In a palletizing robot this rod carries the motion of a crank at the shoulder up to the tail of the upper arm. One is needed per robot, 150 a year, in a dusty hall.

Datum: the lower pin's axis, in the rod's middle plane.

- Second pin parallel to the first, 1,220 mm above it.
- Lower eye: 72 mm wide, beside a crank lug whose face is 40 mm from the middle plane. Its other face takes a 100 mm cap with four M6 screws on an 85 mm circle, and needs a 72 mm opening, 10 mm deep, for the nut's socket.
- Upper eye: 112 mm wide, in a fork 120 mm wide inside.
- Each eye holds two tapered bearings 40 × 68 × 19 mm, 11 mm below its faces. Lip seals of 68 mm outside close every face but the capped one.
- Load: 51 kN pull or push at the drive's peak.

Two bored eyes on a curved shank suit a sand casting at 150 a year. I use ductile iron, parted on the middle plane, with a core in each eye.

I bow the shank 182 mm to the rear. That costs strength, as a straight rod would see only direct stress, so the bow sets the section. At 51 kN the bending moment is 51 × 0.182 = 9.3 kN m. A section 88 mm deep and 52 mm wide, with 16 mm edge radii, has a modulus of about 59,000 mm³. That gives 158 MPa of bending in the straight middle. Where the bends begin, at a mean radius of 260 mm, the moment is the same and the hollow side takes 1.13 times as much, 178 MPa. With 12 MPa of direct stress that makes about 190 together, which ductile iron bears.

The eyes are 108 mm across, which leaves 18 mm of wall round the 72 mm opening and room for the cap's threads. Each bearing seat is bored from its own face to a 60 mm shoulder, so both cups have a firm stop. Only the capped face has the wide mouth and threads.

The part in CadQuery (millimetres):

```python
"""Drive rod."""

import math
import cadquery as cq

LOWER_L = 1220
DRAFT, STOCK = 1.2, 3
SLOPE = math.tan(math.radians(DRAFT))
LEAD_IN = 1
TIGHT = 0.02  # on the seat of a bearing ring
THREAD_PITCH = {3: 0.5, 4: 0.7, 5: 0.8, 6: 1, 8: 1.25, 10: 1.5, 12: 1.75, 16: 2, 20: 2.5, 24: 3}
ROD_PIVOT = dict(od=68, width=19, inset=11, shoulder=60, mouth=72)  # 32008
EYE_D = 108
EYE_W = 72
FORK_EYE_W = 112
CAP_RING = dict(pcd=85, count=4, m=6, start=45)  # a circle of screws
DRIVE_ROD_W, DRIVE_ROD_DEPTH, DRIVE_ROD_BOW, DRIVE_ROD_KNEE, DRIVE_ROD_BEND = 52, 88, 182, 290, 260
DRIVE_EYES = ((0, EYE_W), (LOWER_L, FORK_EYE_W))  # height and width


def polar(r, angle):
    return r * math.cos(math.radians(angle)), r * math.sin(math.radians(angle))


def spots(ring):
    return [polar(ring["pcd"] / 2, ring["start"] + 360 * k / ring["count"]) for k in range(ring["count"])]


def revolved(z, *points):
    """The solid that a half section of (r, y) corners sweeps about the axis of an eye at height z."""
    return cq.Workplane("XY", origin=(0, 0, z)).polyline(points).close().revolve(360, (0, 0), (0, 1))


def seat(z, y, way, d, depth):
    """A bore into the face at y, which looks toward +y (way 1) or -y (way -1), with a lead-in at its mouth."""
    floor = y - way * depth
    return revolved(z, (0, y), (d / 2 + LEAD_IN, y), (d / 2, y - way * LEAD_IN), (d / 2, floor), (0, floor))


def tapped(m, y, depth):
    """A blind thread below the face at y, its core drilled three pitches deeper."""
    core, floor = (m - THREAD_PITCH[m]) / 2, depth + 3 * THREAD_PITCH[m]
    return revolved(
        0, (0, y), (m / 2, y), (m / 2, y - depth), (core, y - depth), (core, y - floor), (0, y - floor - 0.6 * core)
    )


def drive_rod_body():
    # section of the shank, drafted from the parting at y = 0, its rims rounded
    half, rim = DRIVE_ROD_DEPTH / 2, DRIVE_ROD_W / 2
    top = half - SLOPE * rim
    section = (
        cq.Sketch()
        .polygon([(half, 0), (top, rim), (-top, rim), (-half, 0), (-top, -rim), (top, -rim), (half, 0)])
        .vertices(">Y or <Y")
        .fillet(16)
    )

    # the straight middle, and below it the bend and the leg to the lower eye
    x = DRIVE_ROD_BOW - DRIVE_ROD_BEND
    reach = math.hypot(x, DRIVE_ROD_KNEE)
    turn = math.atan2(DRIVE_ROD_KNEE, -x) - math.acos(DRIVE_ROD_BEND / reach)
    leg_l = math.sqrt(reach**2 - DRIVE_ROD_BEND**2)
    knee = cq.Workplane("XY", origin=(DRIVE_ROD_BOW, 0, DRIVE_ROD_KNEE))
    shank = knee.placeSketch(section).extrude(LOWER_L - 2 * DRIVE_ROD_KNEE)
    bend = knee.placeSketch(section).revolve(math.degrees(turn), (-DRIVE_ROD_BEND, 0), (-DRIVE_ROD_BEND, 1))
    leg_plane = cq.Plane(
        origin=(0, 0, 0),
        xDir=(math.cos(turn), 0, -math.sin(turn)),
        normal=(math.sin(turn), 0, math.cos(turn)),
    )
    leg = cq.Workplane(leg_plane).placeSketch(section).extrude(leg_l)
    lower = bend.union(leg)
    body = shank.union(lower).union(lower.mirror("XY", (0, 0, LOWER_L / 2)))

    # the eyes, drafted toward the parting and faced to width
    for z, width in DRIVE_EYES:
        face_r = EYE_D / 2 + SLOPE * STOCK
        waist = face_r + SLOPE * width / 2
        body = body.union(
            revolved(z, (0, -width / 2), (face_r, -width / 2), (waist, 0), (face_r, width / 2), (0, width / 2))
        )
    return body


rod = drive_rod_body()
for z, width in DRIVE_EYES:
    rod = rod.cut(cq.Workplane("XZ", origin=(0, 0, z)).circle(ROD_PIVOT["shoulder"] / 2).extrude(width, both=True))
    for way in (-1, 1):
        # under a cap, room for the nut's socket, and threads
        capped = (width, way) == (EYE_W, 1)
        mouth = ROD_PIVOT["inset"] - 1 if capped else 0
        depth = ROD_PIVOT["inset"] + ROD_PIVOT["width"] - mouth
        rod = rod.cut(seat(z, way * (width / 2 - mouth), way, ROD_PIVOT["od"] - TIGHT, depth))
        if capped:
            rod = rod.cut(seat(z, width / 2, way, ROD_PIVOT["mouth"], mouth))
            for sx, sz in spots(CAP_RING):
                rod = rod.cut(tapped(CAP_RING["m"], width / 2, 14).translate((sx, 0, z + sz)))

result = rod
```
